- Closes the housing of a drone's video transmitter and clamps the circuit board in it.
- Datum: centre of the housing's rim; y runs up the housing, z outward.
- The housing is 39.5 mm square outside, with R4.3 corners and walls 1.5 mm thick.
- The board's face lies 1.5 mm below the rim, on four posts at (±15.25, ±15.25). Tapping screws of 2.9 mm, with 5.6 mm heads, pass through cover and board into the posts.
- The board must be clamped even when rim and posts vary a little.
- A metal shield, 11 × 14 mm, sits at the board's centre and rises 1.5 mm above the rim.
- The transmitter takes 2 W, so air should reach it.
- Outdoors in dry weather, up to 40 °C.
- 50,000 a year.

If the cover landed on the rim, the board could rattle. So four bosses, 1.8 mm long, reach down to the board's face 1.5 mm below the rim, and the cover stops 0.3 mm above the rim. The screws then always clamp the board.

The plate is 1.5 mm thick and matches the housing's outline. The shield rises 1.2 mm above its underside, so a hood of 16.5 × 28.5 mm stands 4 mm proud over it. The room inside clears the shield by about 1.2 mm at each side and 2.8 mm on top. The hood runs on below the shield, where a 9 × 4 mm opening lets air in.

Glass-filled nylon takes the warmth and the screws' pressure. The mould parts at the underside; the plate's edge has 3° of draft and the hood 1°. Holes of 3.2 mm let the screws pass freely, so they bite only in the posts.

The part in FreeCAD (millimetres):

```python
"""Transmitter cover. z = 0 is the plate's outer face, 1.8 mm above the housing's rim."""

import math

import FreeCAD as App
import Part
from FreeCAD import Vector

M3_CLEAR = 3.2
STACK = 30.5  # the standard square of board screws
CAST_DRAFT = 3
CASE = 39.5
CASE_R = 4.3
CASE_DRAFT = 1
LID_T = 1.5
LID_BEVEL = 0.6
RIM_GAP = 0.3  # under the cover, so that its bosses always clamp the board
FLOOR_R = 0.5  # inside corners
LID_BOSS_D = 5.6
HOOD, HOOD_Y, HOOD_H, HOOD_VENT, HOOD_VENT_Y = (16.5, 28.5), -2.75, 4, (9, 4), -12.5
VTX_FACE = -3  # the board's face, as if the plate lay on the rim; RIM_GAP takes it down to -3.3


def pair(*points):
    """Each point and its mirror image across the y axis."""
    return [(side * x, y) for x, y in points for side in (1, -1)]


def four(*points):
    """Each point in all four quarters."""
    return [(x, end * y) for x, y in pair(*points) for end in (1, -1)]


STACK_SCREW = (STACK / 2, STACK / 2)


def rounded_wire(width, length, radius, y, z):
    """A rounded rectangle centred on (0, y), at height z."""
    a, b = width / 2 - radius, length / 2 - radius
    arcs = []
    for cx, cy, start in ((a, b, 0), (-a, b, 90), (-a, -b, 180), (a, -b, 270)):
        points = []
        for angle in (start, start + 45, start + 90):
            t = math.radians(angle)
            points.append(Vector(cx + radius * math.cos(t), y + cy + radius * math.sin(t), z))
        arcs.append(points)
    edges = []
    for i, points in enumerate(arcs):
        edges.append(Part.Arc(*points).toShape())
        edges.append(Part.LineSegment(points[2], arcs[(i + 1) % 4][0]).toShape())
    return Part.Wire(edges)


def drafted_block(width, length, radius, y, z, height, draft):
    """A rounded block that narrows upwards from z."""
    inset = height * math.tan(math.radians(draft))
    bottom = rounded_wire(width, length, radius, y, z)
    top = rounded_wire(width - 2 * inset, length - 2 * inset, radius - inset, y, z + height)
    return Part.makeLoft([bottom, top], True, True)


def edges_at(shape, z):
    """The edges that lie at height z."""
    return [e for e in shape.Edges if abs(e.CenterOfMass.z - z) < 1e-4]


def hood_room():
    width, length = (size - 2 * LID_T for size in HOOD)
    room = drafted_block(width, length, 0.8, HOOD_Y, -LID_T, HOOD_H, CASE_DRAFT)
    return room.makeFillet(FLOOR_R, edges_at(room, HOOD_H - LID_T))


plate = drafted_block(CASE, CASE, CASE_R, 0, -LID_T, LID_T, CAST_DRAFT)
plate = plate.makeChamfer(LID_BEVEL, edges_at(plate, 0))

hood = drafted_block(*HOOD, 1, HOOD_Y, 0, HOOD_H, CASE_DRAFT)
hood = hood.makeChamfer(0.5, edges_at(hood, HOOD_H))

cover = plate.fuse(hood).removeSplitter()
hood_foot = [
    e
    for e in edges_at(cover, 0)
    if abs(e.CenterOfMass.x) < HOOD[0] / 2 + 0.1
    and abs(e.CenterOfMass.y - HOOD_Y) < HOOD[1] / 2 + 0.1
]
cover = cover.makeFillet(FLOOR_R, hood_foot)
cover = cover.cut(hood_room())

vent = Part.Face(rounded_wire(*HOOD_VENT, 0.6, HOOD_VENT_Y, HOOD_H))
cover = cover.cut(vent.extrude(Vector(0, 0, -LID_T)))

boss_h = RIM_GAP - LID_T - VTX_FACE
bosses = []
holes = []
for x, y in four(STACK_SCREW):
    base = Vector(x, y, -LID_T - boss_h)
    bosses.append(Part.makeCone(LID_BOSS_D / 2 - 0.1, LID_BOSS_D / 2, boss_h, base))
    holes.append(Part.makeCylinder(M3_CLEAR / 2, boss_h + LID_T + 2, base - Vector(0, 0, 1)))
cover = cover.multiFuse(bosses).removeSplitter()
cover = cover.cut(Part.makeCompound(holes))

result = cover
Part.show(result)
```
